- Forms the lower end of an ultra-high vacuum chamber. A source vessel is bolted up against it and lowered for every refill.
- Datum: the sealing face, z = 0, with z up into the chamber.
- The chamber's 304L shell, 416 mm outside with a 4.76 mm wall, ends at z = 15 and is joined here vacuum-tight.
- The vessel's flange is 510 mm across, with 20 M12 threads on a 474 mm circle from 0°. It has a 438 mm recess and a 430 mm knife edge, its tip 0.65 mm deep. The copper gasket is 2 mm thick.
- Two guide rods hang from this part at 81° and 207° on the 474 mm circle. Each has a 15.93 mm shank up to z = 15, then M12 to z = 33. They keep the 72 kg vessel upright over 180 mm of travel.
- Bake at 150 °C, then 2e-10 mbar; helium leak test from outside. Five are needed a year.

This joint is opened for every refill, yet must bake and hold 2e-10 mbar, so it gets a knife edge on copper to match the vessel's: 430 mm across, in a 438 mm recess.

The ring is turned from 304L, like the shell it is welded to. A 416.4 mm socket takes the shell down to a land 15 mm above the sealing face. The bore below is 406.48 mm, flush with the shell's inside, so the weld can be made there and leaves no gap toward the vacuum.

Twenty 14 mm holes let M12 bolts pass down into the vessel's threads. The bolts pull 22 mm outside the knife edge, and the 35 mm thickness resists that tilt. It also takes the rods' full 33 mm: a 16 mm bore, 15 mm deep, sets each rod upright, and an M12 thread above holds it. Both lie midway between bolts and are cut after welding, so that weld distortion cannot tilt them.

Two shallow grooves lead helium to the gasket.

The part in OpenSCAD (millimetres):

```openscad
// DN416 plain flange. The chamber's: the guide rods are screwed into it, each centred by a bore.

$fn = 96;
RING_FN = 360;

od = 510;
thick = 35;
bolts = 20;
bolt_clear = 14;  // for M12
bolt_circle = 474;
start = 0;
recess = 438;
knife = 430;
tube = 416;
wall = 4.76;
land = 15;
socket = 416.4;

KNIFE_TIP = 0.65;
KNIFE_FLOOR = 1.2;
KNIFE_ANGLE = 20;
KNIFE_BACK = 0.3;
KNIFE_ROOT = 0.4;  // the cutter's radius at the foot of the recess's wall
LEAK_W = 1.6;  // two grooves lead helium to the gasket in a leak test
LEAK_DEPTH = 0.6;
GUIDE_D = 16;
GUIDE_PILOT = 15;
GUIDE_THREAD = 12;
GUIDE_ANGLES = [81, 207];

clear_bore = tube - 2 * wall;
leak_angle = start + 180 / bolts;
eps = 0.01;

module bore(d, z0, z1) {
    translate([0, 0, z0]) cylinder(d = d, h = z1 - z0);
}

module polar(r, angle) {
    rotate([0, 0, angle]) translate([r, 0, 0]) children();
}

// The rounded corner between the knife's slope and the recess's wall.
function knife_root(steps = 8) =
    let (
        foot = KNIFE_TIP + (recess - knife) / 2 * tan(KNIFE_ANGLE),
        x = recess / 2 - KNIFE_ROOT,
        z = foot - KNIFE_ROOT * tan(KNIFE_ANGLE) - KNIFE_ROOT / cos(KNIFE_ANGLE)
    )
    [for (k = [0 : steps])
        let (a = (90 + KNIFE_ANGLE) * (1 - k / steps))
        [x + KNIFE_ROOT * cos(a), z + KNIFE_ROOT * sin(a)]];

// The sealing face lies on z = 0 and looks to -z.
module flange() {
    rotate_extrude($fn = RING_FN)
        polygon(concat(
            [
                [clear_bore / 2, KNIFE_FLOOR],
                [knife / 2 - KNIFE_BACK, KNIFE_FLOOR],
                [knife / 2, KNIFE_TIP]
            ],
            knife_root(),
            [
                [recess / 2, 0],
                [od / 2 - 0.5, 0],
                [od / 2, 0.5],
                [od / 2, thick - 0.5],
                [od / 2 - 0.5, thick],
                [socket / 2, thick],
                [socket / 2, land],
                [clear_bore / 2, land]
            ]
        ));
}

module leak_grooves() {
    length = (od - recess) / 2 + 1;
    for (k = [0, 1])
        polar((od + recess) / 4, leak_angle + 180 * k)
            translate([-length / 2, -LEAK_W / 2, -eps])
                cube([length, LEAK_W, LEAK_DEPTH + eps]);
}

difference() {
    flange();
    for (k = [0 : bolts - 1])
        polar(bolt_circle / 2, start + 360 * k / bolts)
            bore(bolt_clear, -eps, thick + eps);
    leak_grooves();
    for (angle = GUIDE_ANGLES)
        polar(bolt_circle / 2, angle) {
            bore(GUIDE_THREAD, -eps, thick + eps);
            bore(GUIDE_D, -eps, GUIDE_PILOT);
        }
}
```
